An X-ray head rolls by hand about a level bar. This piece joins the head to the bar. Datum: the head's mounting face, z into the bar, angles seen on that face.
- Head: a centring recess 12 mm across, 2.5 mm deep; four M5 threads at radius 14.5 mm, at 45°, 135°, 225°, 315°.
- Bar: a recess 47 mm across to z = 19.5, then two plain bushes of 20 mm bore at z = 19.5 to 34.5 and 61.5 to 76.5.
- A clamp pad and a brake shoe press on the piece at z = 52.
- A 4 mm pin at z = 39, its tip at radius 7.8 mm, must keep it from sliding out.
- A 4 mm pin at z = 8, its tip at radius 19.4 mm, must stop the roll at 130° and 310°.
- Load: 200 N, 57 mm outside the face, and 15 N m of twist.
- 100 a year.

Bending governs. At the first bush's middle 200 N × 84 mm makes 17 N m. The shaft is turned from C45 with a 19.95 mm journal, which leaves 0.05 mm in the bushes and sees 22 MPa there.

The keeper pin runs in a groove 4.2 mm wide and 15 mm in diameter. It lies between the bushes, where about 13 N m of bending remain: 39 MPa. The twist passes here on its way to the clamp and adds 23 MPa of shear; both are low for this steel.

The flange is 46 mm across and 12 mm thick, with a short spigot for the head's recess. M5 screws pass through it; their heads end at z = 17, inside the bar's recess. Part of the rim is milled down to 19 mm radius, just outside the screw heads. The full rim that stays covers 164.5°. The corners at its ends are rounded to 2.1 mm, and the tip of the 4 mm pin, at radius 19.4 mm, meets these roundings first, when the pin's middle is still 7.75° from the rim's end. A full rim of 169° would leave the pin only about 175° to travel and stop the roll 2.3° early at either end, at 132.3° and 307.7°. Shorter by 2.3° at each end, the rim stops it at 130° and 310°. The journal ends at z = 75, 1.5 mm short of the second bush's end.

CAD program (OpenSCAD, mm):

```openscad
// Roll shaft.

$fn = 96;

roll_range = [-140, 40];  // the head's roll between its stops; on the mounting face the stop pin stands at this angle less 90 degrees
roll_d = 20;
roll_flange = [46, 12];
roll_screw_r = 14.5;
roll_depth = 75;
roll_groove = 39;
roll_notch_r = 19;
roll_stop_gap = 7.75;  // degrees from the stop pin's middle to the full rim's end, when the pin's tip meets the 2.1 mm rounding there
eps = 0.2;

roll_journal = roll_d / 2 - 0.025;
r = roll_flange[0] / 2;

function polar(r, angle) = [r * cos(angle), r * sin(angle)];

// The turned shaft, as (radius, height) points.
roll_shaft = [
    [0, -2], [5.98 - 0.4, -2], [5.98, -2 + 0.4], [5.98, 0],
    [r, 0], [r, roll_flange[1] - 0.5], [r - 0.5, roll_flange[1]],
    [roll_journal, roll_flange[1]],
    [roll_journal, roll_groove - 2.1], [7.5, roll_groove - 2.1],
    [7.5, roll_groove + 2.1], [roll_journal, roll_groove + 2.1],
    [roll_journal, roll_depth - 1], [roll_journal - 1, roll_depth],
    [0, roll_depth]
];

// A rim of radius r with a lug out past lug_r, half degrees to each side of middle.
module lugged(r, lug_r, middle, half) {
    offset(r = -2.1) offset(delta = 2.1) {
        circle(r);
        polygon([[0, 0], for (k = [-2:2]) polar(3 * lug_r, middle + half * k / 2)]);
    }
}

difference() {
    rotate_extrude() polygon(roll_shaft);

    // the notch in the flange, between the stops
    translate([0, 0, -eps])
        linear_extrude(roll_flange[1] + 2 * eps)
            difference() {
                circle(r + 1);
                lugged(roll_notch_r, r,
                       90 + (roll_range[0] + roll_range[1]) / 2,
                       180 - (roll_range[1] - roll_range[0]) / 2 - roll_stop_gap);
            }

    // screw holes
    for (k = [0:3])
        rotate([0, 0, 45 + 90 * k])
            translate([roll_screw_r, 0, -eps])
                cylinder(d = 5.5, h = roll_flange[1] + 2 * eps);
}
```
